- One of two sliding beams that carry the tines under a row of cartons in a robot's gripper. 2,000 a year.
- Lengths are from the beam's rear end. A cross tie, 30 wide and 60 high, butts against the inner flank at 15; its end has two M8 threads, 30 mm apart in height.
- A guide rail 15 mm wide and 880 long starts at 119 on the underside, with M4 screws every 120 mm.
- The tines' hanger is screwed to the underside with two M8, at 20 and 100.
- A stop block is screwed to the inner flank with two M8, 30 mm apart, centred at 65 on one beam and at 745 on the other. The same part should serve both sides.
- Bending: 140 N m at most, upright.
- The gripper's weight comes off the payload. Dust and splashing water.

Nearly everything here is screwed on along the length, so I use a slotted aluminium profile, 30 × 60 mm, standing upright. Nuts in its slots hold rail, hanger and stop block wherever they're needed, and none of them asks for a drilled hole. The stop block's two positions therefore don't make two parts.

The section modulus is about 8.5 cm³, so 140 N m gives 16 MPa.

Only the tie needs holes: two of 9 mm, 15 mm from the end and 30 apart. Tightened on the outer flank, their screws would bear on the slot's thin lips. So I counterbore 14 mm through the lips, 9 mm deep, and the heads rest on the solid core. The holes lie evenly about mid-height, and a beam turned over fits the other side.

The beam is sawn to 1,000 mm, drilled in a jig and anodised. The sawn ends are deburred by hand.

The length follows from the rail, which ends at 999 mm: nothing is fixed beyond it. A beam of 1,160 mm would take another 0.3 kg off the payload, and carry nothing more.

The part in FreeCAD (millimetres):

```python
"""Fork beam. X runs forward, with the rear end at -415; Z is up from mid-height, and the outer flank faces +Y."""

import math
import FreeCAD as App
import Part
from FreeCAD import Vector

CLEAR = {3: 3.4, 4: 4.5, 5: 5.5, 6: 6.6, 8: 9, 10: 11, 12: 13.5, 16: 17.5, 24: 28}
TAP_DRILL = {3: 2.5, 4: 3.3, 5: 4.2, 6: 5, 8: 6.8, 10: 8.5, 12: 10.2, 16: 14, 24: 21}
FAR = Vector(0, 1, 0)
PROFILE, SLOT_W, SLOT_LIP, SLOT_DEPTH = 30, 8.2, 2.2, 9  # profile 30 x 60, slot 8
HEAD_SEAT_D = 14  # screw heads are sunk through the slot's lips, and bear on the core
FORK_X = (-415, 585)  # it ends 1 mm beyond the rail
TIE_X = FORK_X[0] + PROFILE / 2

CORES = (-PROFILE / 2, PROFILE / 2)


def prism(points, span):
    """A bar along X, from the (y, z) corners of its section."""
    corners = [Vector(span[0], y, z) for y, z in points]
    face = Part.Face(Part.makePolygon(corners + corners[:1]))
    return face.extrude(Vector(span[1] - span[0], 0, 0))


def profile_bar(span, cuts):
    """A length of profile along X, standing 60 high along Z."""
    # 30 wide and 60 high: six slots, two screw cores and a void between them
    half = PROFILE / 2
    length = span[1] - span[0]
    bar = Part.makeBox(length, PROFILE, 2 * PROFILE, Vector(span[0], -half, -PROFILE))
    bar = bar.makeFillet(2, [e for e in bar.Edges if e.BoundBox.XLength > length / 2])

    side = [(half + 1, SLOT_W / 2), (half - SLOT_LIP, SLOT_W / 2), (half - SLOT_LIP, 8), (9.6, 8), (half - SLOT_DEPTH, 4.4)]
    slot = prism(side + [(y, -z) for y, z in reversed(side)], span)
    void = [(12.8, 4.8), (8.6, 4.8), (4.4, 9), (-4.4, 9), (-8.6, 4.8), (-12.8, 4.8)]
    hollows = [prism(void + [(-y, -z) for y, z in void], span)]
    for z in CORES:
        for a in (0, 180, math.copysign(90, z)):
            place = App.Placement(Vector(0, 0, z), App.Rotation(Vector(1, 0, 0), a))
            hollows.append(slot.transformed(place.toMatrix()))
        hollows.append(Part.makeCylinder(TAP_DRILL[8] / 2, length, Vector(span[0], 0, z), Vector(1, 0, 0)))

    bar = bar.cut(hollows).removeSplitter()
    return bar.cut(cuts).removeSplitter()


def sunk_screws(points, out, across):
    """Holes right through a profile, from points on its middle plane; the heads' seats lie on the side out."""
    cuts = []
    for p in points:
        cuts.append(Part.makeCylinder(HEAD_SEAT_D / 2, SLOT_DEPTH + 1, p + out * (across / 2 - SLOT_DEPTH), out))
        cuts.append(Part.makeCylinder(CLEAR[8] / 2, across + 1, p + out * (across / 2), out * -1))
    return cuts


def side_holes(xs, zs=CORES):
    return sunk_screws([Vector(x, 0, z) for x in xs for z in zs], FAR, PROFILE)


FORK_BEAM = (FORK_X, side_holes([TIE_X]))

result = profile_bar(*FORK_BEAM)
Part.show(result)
```
